A reel fork is trimmed by a few degrees about one M12 bolt of class 12.9. The bolt passes through a 50 mm square tube with 4 mm walls, between two steel cheeks that stand 56 mm apart. Something must line the bolt's path, so that it can be tightened without crushing the hollow tube and the fork can still be trimmed. The bolt bears about 3 kN across its axis. The tube can be drilled to suit. Three hundred a year are wanted.

The bolt's clamping force needs a solid path from cheek to cheek. A turned S235 sleeve, 55.8 mm long, gives it one: it stands 2.9 mm out of the tube on each side and leaves 0.2 mm in all between the cheeks. They turn freely while the bolt is slack. When it is tightened they close on the sleeve's ends and never squeeze the tube.

The bolt must not be tightened as far as its class allows. The sleeve's section is π/4 × (19.9² − 12.1²) = 196 mm², and the bolt's full 70 kN or so would press it with 357 MPa, past S235's yield of 235. At 50 N m the bolt pulls about 25 kN, which makes 128 MPa.

The bore is reamed to 12.1 mm, close enough on the bolt that the fork doesn't rattle. Outside, 19.9 mm fits a 20 mm hole in the tube and leaves 3.9 mm of wall, enough to weld the sleeve in on both sides. The welds are kept, or ground back, to 2 mm above the tube, so that the cheeks meet the sleeve and not the weld. Their heat draws the bore in, so the 12.1 mm reamer goes through again afterwards.

It also spreads the load. On the tube's two 4 mm walls, 3 kN over 20 mm makes 3,000 / (20 × 8) = 19 MPa; the bare bolt would press with 31 MPa.

The part in OpenSCAD (millimetres):

```openscad
// Tilt sleeve.

$fn = 96;

spigot_play = 0.1;
cheek_gap = 56;
eps = 0.01;

sleeve_d = 20;
tilt_bolt_d = 12;
bore_d = tilt_bolt_d + 0.1;
length = cheek_gap - 0.2;


// Cylinder on z = 0 with both ends chamfered.
module turned(d, length, edge = 0.5) {
    r = d / 2;
    rotate_extrude()
        polygon([
            [0, 0],
            [r - edge, 0],
            [r, edge],
            [r, length - edge],
            [r - edge, length],
            [0, length]
        ]);
}


difference() {
    turned(sleeve_d - spigot_play, length);
    translate([0, 0, -eps])
        cylinder(d = bore_d, h = length + 2 * eps);
}
```
